Design the column between a robot arm's mounting plate and the flange below it, 137 mm apart. The flange is held by twelve M10 cap screws on a 184 mm circle, which are put in from the side. Cables rise inside and must get out. At the back, two 25 mm conduits leave side by side, 48 mm between centres and 91 mm above the flange, with a 20 mm duct between them at 106 and a 22 mm conduit at 59. Another 22 mm conduit leaves at the front, also at 59. In running, the arm puts in up to 700 N m of bending and 650 N m of twist. Quantity: 200 a year, indoors, painted.

The column must be hollow for the cables, stiff, and slim enough to leave the screws free. Steel pipe of 140 mm with an 8 mm wall does all three. Its bore is 124 mm, and 14 mm remain between its outside and the screw heads. It is sawn to 137 mm from S235, which welds to flange and plate.

Two equal windows, front and back, are milled straight through in one direction. Each is 76 mm wide and 86 high, centred 74 mm up. The two conduits side by side span 73 mm, which sets the width. Corners of 30 mm radius keep the cuts free of sharp notches.

The windows leave two curved side walls. In the weaker direction their section modulus is about 38,000 mm³, so 700 N m gives 18 N/mm². Strength is ample; the wall is there for stiffness, since any give in the column is magnified at the end of the arm.

The part in CadQuery (millimetres):

```python
"""Pedestal tube."""

import cadquery as cq

BASE_Z = 855  # base face of the arm over the floor
SLEW_B = 35
CAB_TOP = 608
SEAT_SPOT = 1
SEAT_H = 46
SEAT_Z = CAB_TOP - SEAT_SPOT
SLEW_Z = SEAT_Z + SEAT_H
SLEW_TOP = SLEW_Z + SLEW_B
POST_D, POST_WALL, POST_FLANGE_T, PLATE_T = 140, 8, 12, 18  # flange and plate are faced after welding
POST_L = BASE_Z - PLATE_T - SLEW_TOP - POST_FLANGE_T
WINDOW_W, WINDOW_H, WINDOW_R, WINDOW_Z = 76, 86, 30, 74  # cable windows, fore and aft

windows = (
    cq.Workplane("XZ")
    .center(0, WINDOW_Z)
    .rect(WINDOW_W, WINDOW_H)
    .extrude(POST_D, both=True)
    .edges("|Y")
    .fillet(WINDOW_R)
)

tube = (
    cq.Workplane("XY")
    .circle(POST_D / 2)
    .circle(POST_D / 2 - POST_WALL)
    .extrude(POST_L)
    .cut(windows)
)

result = tube
```
